- Loose outer half of a split cable entry in an electronics base; taken off to change the leads.
- Datum: the split plane (y = 0, outward minus) and the front face (z = 0), on the entry's centre line.
- Base: notch 43.4 mm wide, 2 mm corner radii, 6.5 mm thick. M3 threads at x ±18 and 2 mm dowels at x ±14.4, standing out 3 mm, all at z 2.9. The base's own edge lies at y −9.5, and nothing may pass it.
- Leads: two, 6 mm thick, along z at x ±8.5.
- Their rubber seal: 8 mm chambers from z 1.3 to the rear, and a joint strip from z 5.2 to 6.5, 1.25 mm wide when free and squeezed into 1 mm.
- A cover gasket presses across the rear face and needs it level with the base.
- Dusty, indoors. 3,000 a year.

The gasket that crosses this block would leak at a marked step, so its height matters most. Two dowel holes of 2.05 mm, 3.6 mm deep, fix it, and the block is faced to the base's 6.5 mm. The holes' play on the 2 mm dowels is 0.025 mm either way, which the soft rubber follows. The holes and the facing call for milling; flat bar of 6061-T6 needs little cutting.

The block is 43 mm wide and drops into the notch with 0.2 mm on each side. Its middle, 23 mm wide, reaches the base's edge at −9.5 mm. The two shoulders stop at −6.5 mm, so the 3 mm high heads of the M3 screws end flush with that edge.

Each lead has half of a 6.2 mm opening and, from z 1.3, half of the 8 mm seal chamber. The dowel holes stand between chambers and screw holes with about 0.9 mm of metal on either side. A rebate for the seal's strip, 1.3 mm deep, runs along the rear edge: 1 mm wide at the split, and 0.8 mm at the two sides, where the play adds the rest.

The part in CadQuery (millimetres):

```python
"""Cable clamp."""

import math
import cadquery as cq

CLEAR = {2.5: 2.9, 3: 3.4, 4: 4.5, 5: 5.5, 6: 6.6, 8: 9}
POINT = 140
BASE_FLATS = 89
BASE_T = 6.5
CLAMP_W, CLAMP_Y, CLAMP_SHOULDER, CLAMP_PAD_W, CLAMP_R, CLAMP_GAP = 43, -35, -41.5, 23, 2, 0.2
CLAMP_ROOT = 1.7  # a milled corner
CABLE_X = 8.5
CABLE_HOLE = 6.2
CLAMP_SCREW_X = 18
CLAMP_SCREW_Z = 2.9
DOWEL_X = 14.4
DOWEL_HOLE = 2.05
DOWEL_DEPTH = 3.6
CHAMBER_D, CHAMBER_AT, REBATE_W, REBATE_AT = 8, 1.3, 1, 5.2  # the lead seal's room

CLAMP_STEP, CLAMP_H = CLAMP_SHOULDER - CLAMP_Y, -BASE_FLATS / 2 - CLAMP_Y
CLAMP_CORNER = CLAMP_R + CLAMP_GAP


def blind_hole(d, depth):
    """A drilled hole with its point, from y = 0 toward -y."""
    tip = d / 2 / math.tan(math.radians(POINT / 2))
    return (
        cq.Workplane("XY")
        .polyline([(0, 0), (d / 2, 0), (d / 2, -depth), (0, -depth - tip)])
        .close()
        .revolve(360, (0, 0), (0, 1))
    )


def clamp_seat(less=0):
    """The base's notch for the cable clamp, from the middle of its floor outward."""
    return (
        cq.Workplane("XY", origin=(0, -less - CLAMP_W / 2, REBATE_AT))
        .rect(CLAMP_W + 2 * (CLAMP_GAP - less), CLAMP_W)
        .extrude(BASE_T - REBATE_AT)
        .edges("|Z")
        .fillet(CLAMP_R - less)
    )


clamp = (
    cq.Workplane("XY")
    .moveTo(0, 0)
    .lineTo(CLAMP_W / 2 - CLAMP_CORNER, 0)
    .tangentArcPoint((CLAMP_W / 2, -CLAMP_CORNER), relative=False)
    .lineTo(CLAMP_W / 2, CLAMP_STEP)
    .lineTo(CLAMP_PAD_W / 2 + CLAMP_ROOT, CLAMP_STEP)
    .tangentArcPoint((CLAMP_PAD_W / 2, CLAMP_STEP - CLAMP_ROOT), relative=False)
    .lineTo(CLAMP_PAD_W / 2, CLAMP_H)
    .lineTo(0, CLAMP_H)
    .mirrorY()
    .extrude(BASE_T)
    .cut(clamp_seat().cut(clamp_seat(REBATE_W)))
)
clamp = (
    clamp.copyWorkplane(cq.Workplane("XY", origin=(0, 0, BASE_T)))
    .pushPoints([(-CABLE_X, 0), (CABLE_X, 0)])
    .cboreHole(CABLE_HOLE, CHAMBER_D, BASE_T - CHAMBER_AT)
)
clamp = (
    clamp.copyWorkplane(cq.Workplane("XZ", origin=(0, 0, CLAMP_SCREW_Z)))
    .pushPoints([(-CLAMP_SCREW_X, 0), (CLAMP_SCREW_X, 0)])
    .circle(CLEAR[3] / 2)
    .cutThruAll()
)
dowel = blind_hole(DOWEL_HOLE, DOWEL_DEPTH)
for x in (-DOWEL_X, DOWEL_X):
    clamp = clamp.cut(dowel.translate((x, 0, CLAMP_SCREW_Z)))

result = clamp
```
